- Job: turn a mud cutter's drum from its hydraulic motor.
- Datum: the drum tube's end face, on the motor's side; depths run into the drum.
- Drum tube: 133.35 mm outside, 4.76 mm wall.
- Motor shaft: 32 mm, reaching 52.3 mm deep, with a DIN 6885 key 10 × 8 × 45 sunk 5 mm into it. The key lies from 4.3 to 49.3 mm deep.
- A bearing at the drum's far end locates it lengthwise, so the hub must be free to slide on the shaft.
- Torque: 370 N m at the stall, with shocks; in reverse, which only clears jams, 86 N m.
- Radial load: half of the 3,700 N at the teeth.
- Wet grit.
- Five a year.

The key decides the material. At 16 mm radius, 370 N m is 23 kN, and the key's flank in the hub counts as only 3 mm high and 35 mm long between its round ends. That is 220 MPa with shocks and some reversing, too near the yield of plain structural steel, so the hub is 42CrMo4.

It is turned as a flange and a boss. The boss is 52 mm across and 50 mm long, which covers the whole key and leaves about 6 mm of steel over the keyway's corners. The 32.05 mm bore slides on the shaft. The keyway is broached right through while the hub is loose.

The flange is 7 mm thick and 123.5 mm across, 0.3 mm under the tube's bore. Its outer edge has a 2 mm chamfer for the weld, made with preheat because this steel hardens. The weld lies far from the bore, which is finished beforehand.

The part in build123d (millimetres):

```python
"""Auger hub. Its outer face, flush with the drum tube's end, is at z = 0, and depths into the drum run along -z. It floats on the motor's keyed shaft: the bearing at the far end locates the drum."""

from build123d import *

WALL = 4.76
LEAD_IN = 0.8  # chamfer at both ends of the bore
WELD_PLAY = 0.3  # of a bar or tube in the hole that it is welded into
CORE_D = 133.35
AUGER_HUB_D, AUGER_HUB_L, AUGER_HUB_T = 52, 50, 7
CUTTER_SHAFT = 32
CUTTER_KEY = (10, 8, 45, 5)
CUT = Mode.SUBTRACT


def block(x0, x1, y0, y1, z0, z1, mode=Mode.ADD):
    with Locations(((x0 + x1) / 2, (y0 + y1) / 2, (z0 + z1) / 2)):
        Box(x1 - x0, y1 - y0, z1 - z0, mode=mode)


def half_section(*corners):
    """Half a turned piece, as (diameter, z); a third number chamfers that corner."""
    with BuildSketch(Plane.XZ) as sketch:
        Polygon(*[(c[0] / 2, c[1]) for c in corners], align=None)
        for d, z, *size in corners:
            if size:
                chamfer(sketch.vertices().sort_by_distance((d / 2, z, 0))[0], size[0])
    return sketch.sketch


def key_top(d, key):
    return d / 2 + key[1] - key[3]


def keyway_top(d, key):
    return key_top(d, key) + 0.4


CORE_DISC = round(CORE_D - 2 * WALL - WELD_PLAY, 1)

bore, disc = CUTTER_SHAFT + 0.05, CORE_DISC
with BuildPart() as hub:
    revolve(half_section((bore, 0, LEAD_IN), (disc, 0, 2), (disc, -AUGER_HUB_T, 0.5), (AUGER_HUB_D, -AUGER_HUB_T, 3), (AUGER_HUB_D, -AUGER_HUB_L, 1), (bore, -AUGER_HUB_L, LEAD_IN)), Axis.Z)
    block(0, keyway_top(CUTTER_SHAFT, CUTTER_KEY), -CUTTER_KEY[0] / 2, CUTTER_KEY[0] / 2, -AUGER_HUB_L, 0, CUT)

result = hub.part
```
